- Hangs a tilting camera under a toy drone's nose and stops it at level and at straight down.
- Origin on the tilt axis, mid-plane; x sideways, nose −y, z up, millimetres.
- Camera: 23 wide, with collars out to x ±12.1. At level its front half has a flat top at z 8.2; the back half is round about the axis.
- A lug on the camera's back swings up as it tilts. At straight down its face stands at y 4, from z 6.4 to 9.5.
- Pivot caps enter from both sides: pins with a 7.1 shoulder that ends at x ±12.9. They must not turn.
- Nose seats: z 9.5, 1.4 screws from above at (±15.9, 0).
- A hand forces either stop with 0.05 N m.
- 200,000 needed each year.

The yoke is one ABS moulding: two hollow drums of 8 mm radius joined by a flat bridge. Slides from each side form the drums' insides, which have a flat at the top that keys the caps.

The bridge does both stops. Its underside is at z 8.3, just 0.1 mm over the camera's flat top, so the camera stops within 3° above level. Its rear edge is at y 4, where the lug arrives at straight down.

Level is the harder case: the contact is 4 mm from the axis, so 0.05 N m gives 12.5 N. On a bridge 25.8 mm long, 8 mm wide and 1.2 mm thick, fixed at its ends, that is about 21 MPa at mid-span.

It is as much at the ends, where the bridge's underside meets the drums. Sharp inside corners there could triple it to some 63 MPa, over ABS's yield of about 40, and the bridge might crack at a drum. So both corners are rounded to 0.6 mm, half the bridge's thickness, which still clears the camera and brings the peak down to about 32 MPa.

Blocks over the drums carry the screws, which pull the yoke straight up on its seats. Solid, they would be 3.7 mm thick over the hollows, three times the walls, and likely to sink and to hold voids round the screws. So each block has a pocket from above on either side of its screw, 2.5 mm deep, from 14 to 17.1 mm out along x and up to 3.3 mm out along y; this leaves walls of 1 to 1.2 mm round the pockets. Their inner sides slant in round the screw. Straight ones, 1.7 mm out, would leave a lump 3.4 mm wide and 2.5 mm long between the screw's hole and the drum's inner face; as it is, a rib about 2 mm thick joins the two.

CAD program (build123d, mm):

```python
"""Camera yoke."""

import math
from build123d import *

SIDES = (1, -1)  # left, right
PIN_DRAFT = 0.6
FAR = 120  # reach of a cut that goes right through
PILOT = 1.1
DRUM_R = 8
DRUM_IN = 12.9
DRUM_OUT = 18.2
TRUNNION, ORING_CORD, BRIDGE, YOKE_TOP = 5, 1, (4, 8.3), 9.5
SHOULDER = TRUNNION + 2 * ORING_CORD + 0.1  # on a cap's pin: it carries the friction ring in through the drum
YOKE_SCREW = (15.9, 0)  # x, y from the tilt axis
BRIDGE_ROUND = 0.6  # radius in the corners between bridge and drums, where a forced stop bends it most
SCREW_POCKET, POCKET_DEPTH = [(14, 0.8, 0.2), (15.9, 1.7), (17.1, 1.2, 0.2), (17.1, 3.3, 0.2), (14, 3.3, 0.2)], 2.5  # in plan, beside a screw


def tan(angle):
    return math.tan(math.radians(angle))


def level(z):
    return Plane.XY.offset(z)


def facing(y):
    """The plane across the aircraft at y, with x and z as its axes; it faces the nose."""
    return Plane.XZ.offset(-y)


def pair(x, *rest):
    return [(side * x, *rest) for side in SIDES]


def oblong(width, length, radius=0, at=(0, 0)):
    return [(at[0] + u * width / 2, at[1] + v * length / 2, radius) for u, v in ((1, -1), (1, 1), (-1, 1), (-1, -1))]


def outline(corners, plane=Plane.XY, inset=0):
    """A sketch through corners (u, v) or (u, v, radius), drawn smaller by inset."""
    if sum(a[0] * b[1] - b[0] * a[1] for a, b in zip(corners, [*corners[1:], corners[0]])) < 0:
        corners = corners[::-1]
    points, arcs = [Vector(*c[:2]) for c in corners], []
    for k, corner in enumerate(corners):
        before, after = (points[k] - points[k - 1]).normalized(), (points[(k + 1) % len(points)] - points[k]).normalized()
        turn = math.atan2(before.cross(after).Z, before.dot(after))
        inward = Vector(-before.Y - after.Y, before.X + after.X).normalized()
        tip = points[k] + inward * (inset / math.cos(turn / 2))
        radius = max(corner[2] - math.copysign(1, turn) * inset, 0.2) if len(corner) > 2 and corner[2] else 0
        run, rise = radius * math.tan(abs(turn) / 2), math.copysign(radius * (1 / math.cos(turn / 2) - 1), turn)
        arcs.append([plane.from_local_coords(p) for p in ((tip - before * run, tip + inward * rise, tip + after * run) if radius else (tip,))])
    edges = []
    for arc, following in zip(arcs, [*arcs[1:], arcs[0]]):
        edges += [Edge.make_three_point_arc(*arc)] if len(arc) == 3 else []
        edges.append(Edge.make_line(arc[-1], following[0]))
    return Face(Wire(edges))


def pin(d, root, tip, draft=PIN_DRAFT, plane=Plane.XY):
    """A drafted boss or core pin, d across at its tip."""
    wide, narrow = d / 2 + abs(tip - root) * tan(draft), d / 2
    start = plane.offset(min(root, tip))
    return Solid.make_cone(*((wide, narrow) if root < tip else (narrow, wide)), abs(tip - root), start) if draft else Solid.make_cylinder(narrow, abs(tip - root), start)


def pilot(mouth, depth):
    """The hole for a thread-forming screw; depth is negative downward."""
    return pin(PILOT, mouth, mouth + depth, 0)


def trunnion_hole(d=TRUNNION):
    return pin(d + 0.2, -FAR, FAR, 0, Plane.YZ)


def drum_room(side, start=DRUM_IN + 1.2, end=DRUM_OUT + 1, inset=0):
    """The hollow of a drum; its flat top keys the cap."""
    with BuildPart() as room:
        add(pin(2 * (DRUM_R - 1.1 - inset), side * start, side * end, 0, Plane.YZ) if inset else pin(2 * (DRUM_R - 1.15), side * end, side * start, plane=Plane.YZ))
        split(bisect_by=Plane((side * DRUM_OUT, 0, DRUM_R - 2.2 - inset), z_dir=(0 if inset else -side * tan(PIN_DRAFT), 0, 1)), keep=Keep.BOTTOM)
    return room.part


def yoke_gap():
    """The room between the drums."""
    profile = [(DRUM_IN + 0.2, -20), (DRUM_IN - 0.08, BRIDGE[1], BRIDGE_ROUND), (-DRUM_IN + 0.08, BRIDGE[1], BRIDGE_ROUND), (-DRUM_IN - 0.2, -20)]
    return Solid.extrude(outline(profile, facing(-20)), (0, 40, 0))


with BuildPart() as yoke:
    for side in SIDES:
        with BuildSketch(Plane.XY):
            add(outline([(side * (DRUM_IN - 0.3), 0), (side * DRUM_OUT, 0), (side * DRUM_OUT, DRUM_R), (side * (DRUM_IN + 0.7), DRUM_R), (side * (DRUM_IN - 0.3), DRUM_R - 1)]))
        revolve(axis=Axis.X)
        extrude(outline([(-4.5, 3), (4.5, 3), (4.3, YOKE_TOP), (-4.3, YOKE_TOP)], Plane.YZ.offset(side * (DRUM_IN - 0.3))), side * (DRUM_OUT - DRUM_IN + 0.3), dir=(1, 0, 0))
    low = BRIDGE[1] - 2 * BRIDGE_ROUND  # the gap trims the bridge's underside, and leaves the rounds at its ends
    extrude(outline(oblong(2 * DRUM_IN, 2 * BRIDGE[0]), level(low)), YOKE_TOP - low)
    add([yoke_gap(), drum_room(1), drum_room(-1), trunnion_hole(SHOULDER)], mode=Mode.SUBTRACT)
    with Locations(*pair(*YOKE_SCREW)):
        add(pilot(YOKE_TOP, -5), mode=Mode.SUBTRACT)
    for u, v in ((1, 1), (1, -1), (-1, 1), (-1, -1)):  # pockets that keep the screw blocks from sinking
        pocket = [(u * c[0], v * c[1], *c[2:]) for c in SCREW_POCKET]
        loft([outline(pocket, level(YOKE_TOP)), outline(pocket, level(YOKE_TOP - POCKET_DEPTH), POCKET_DEPTH * tan(1))], ruled=True, mode=Mode.SUBTRACT)

result = yoke.part
```
